We need a fixed lid over the moving parts of a linear axis, 3,000 a year, to keep dropped screws and parts out from above. All heights are from the axis's foot.

It drops into recesses in two end caps, 595 mm apart and at least 108.7 mm wide. Each cap offers two flat seats 80 high, at ±31.5 from the middle, with M4 threads; the two screw lines are 576 mm apart. Beside the seats the recess floors are at most 76.5 high, and in the middle of each recess stands a block up to 25.4 mm wide and 83.1 high. A carriage runs underneath. Its flat top is 74.5 high, and it reaches up past the lid on both sides with ribs whose inner faces are 112 mm apart. Payload plates lie on those ribs, 89.5 high, and sweep the full length.

A hand resting at mid-length, 50 N, must not push the lid onto the carriage. The air is dry and indoor.

The lid is one section over its whole length, so it is extruded in 6063-T6, sawn to 594 mm, drilled and anodised. It is 108 mm wide, which leaves 2 mm to each rib, and its arched crown lies at 86, 3.5 mm under the payload.

The lower edge is at 77, so there are 2.5 mm to the carriage. A plain 2.2 mm arch with its skirts and screw ribs has a second moment of about 1,000 mm⁴ and would sag about 2.8 mm under the hand. Four T-shaped webs raise it to about 2,150 mm⁴, and 50 × 576³ / (48 × 70,000 × 2150) gives 1.3 mm.

Two ribs, 9 mm wide, thicken the arch where the screws pass and rest flat on the caps' seats. The countersinks put the heads flush with the surface or just below it.

The model, in CadQuery:

```python
"""Cover. Built from one end."""

import math
import cadquery as cq

STROKE = 400
CARRIAGE_L = 135
END_GAP = 18.5
PROFILE_L = STROKE + CARRIAGE_L + 2 * END_GAP
SIDES = (-1, 1)
CLEARANCE = {4: 4.5, 5: 5.5}
SUNK_HEAD_D = 8.96  # ISO 10642 M4
COVER_L = PROFILE_L + 22
COVER_X, COVER_Z, COVER_R = 54, 86, 320
COVER_T = 2.2
SKIRT_Z, SKIRT_R = 77, 3.5
COVER_SCREW_X, COVER_SCREW_END = 31.5, 9
COVER_SCREW_YS = (COVER_SCREW_END, COVER_L - COVER_SCREW_END)
COVER_HEAD_Z = 84
PAD_W, PAD_Z = 9, 80  # ribs that carry the screws
WEB_XS, WEB_FOOT_W, WEB_FOOT_T = (-43.5, -20, 20, 43.5), 7, 1.8  # T-webs that bear a hand's weight


def arch(crown, x):
    """Height at x of the arc with that crown that is concentric with the cover."""
    centre = COVER_Z - COVER_R
    return centre + math.sqrt((crown - centre) ** 2 - x**2)


def turned(points):
    """A solid of revolution about z from its (radius, z) corners."""
    return cq.Workplane("XZ").polyline(points).close().revolve(360, (0, 0), (0, 1))


def bar(x, z, width, height):
    """A bar as long as the cover, centred on x and standing on z."""
    return cq.Workplane("XY").box(width, COVER_L, height, centered=(True, False, False)).translate((x, 0, z))


def round_edges(body, radius, chosen):
    """Fillet the lengthwise edges whose (x, z) is chosen."""
    return body.edges("|Y").filter(lambda e: chosen(e.Center().x, e.Center().z)).fillet(radius)


def cover_body():
    under, skirt_x = COVER_Z - COVER_T, COVER_X - COVER_T
    body = (
        cq.Workplane("XZ")
        .moveTo(-COVER_X, arch(COVER_Z, COVER_X))
        .threePointArc((0, COVER_Z), (COVER_X, arch(COVER_Z, COVER_X)))
        .lineTo(COVER_X, SKIRT_Z)
        .lineTo(skirt_x, SKIRT_Z)
        .lineTo(skirt_x, arch(under, skirt_x))
        .threePointArc((0, under), (-skirt_x, arch(under, skirt_x)))
        .lineTo(-skirt_x, SKIRT_Z)
        .lineTo(-COVER_X, SKIRT_Z)
        .close()
        .extrude(-COVER_L)
    )
    body = round_edges(body, SKIRT_R, lambda x, z: abs(x) > COVER_X - 0.1 and z > SKIRT_Z + 1)
    body = round_edges(body, SKIRT_R - COVER_T, lambda x, z: abs(abs(x) - skirt_x) < 0.01 and z > SKIRT_Z + 1)
    body = round_edges(body, 0.6, lambda x, z: z < SKIRT_Z + 0.1)

    for s in SIDES:
        body = body.union(bar(s * COVER_SCREW_X, PAD_Z, PAD_W, 3.2))
    body = round_edges(body, 0.5, lambda x, z: abs(abs(x) - COVER_SCREW_X) < PAD_W and z < under)

    for web_x in WEB_XS:
        web = bar(web_x, SKIRT_Z, COVER_T, arch(under, web_x) + COVER_T / 2 - SKIRT_Z)
        foot = bar(web_x, SKIRT_Z, WEB_FOOT_W, WEB_FOOT_T)
        body = body.union(web.union(foot))
    return round_edges(body, 0.5, lambda x, z: any(abs(x - web_x) < WEB_FOOT_W / 2 + 0.1 for web_x in WEB_XS))


sink = turned([(0, 2), (SUNK_HEAD_D / 2 + 2, 2), (CLEARANCE[4] / 2, (CLEARANCE[4] - SUNK_HEAD_D) / 2), (CLEARANCE[4] / 2, -6), (0, -6)])
cover = cover_body()
for s in SIDES:
    for y in COVER_SCREW_YS:
        cover = cover.cut(sink.translate((s * COVER_SCREW_X, y, COVER_HEAD_Z)))

result = cover
```
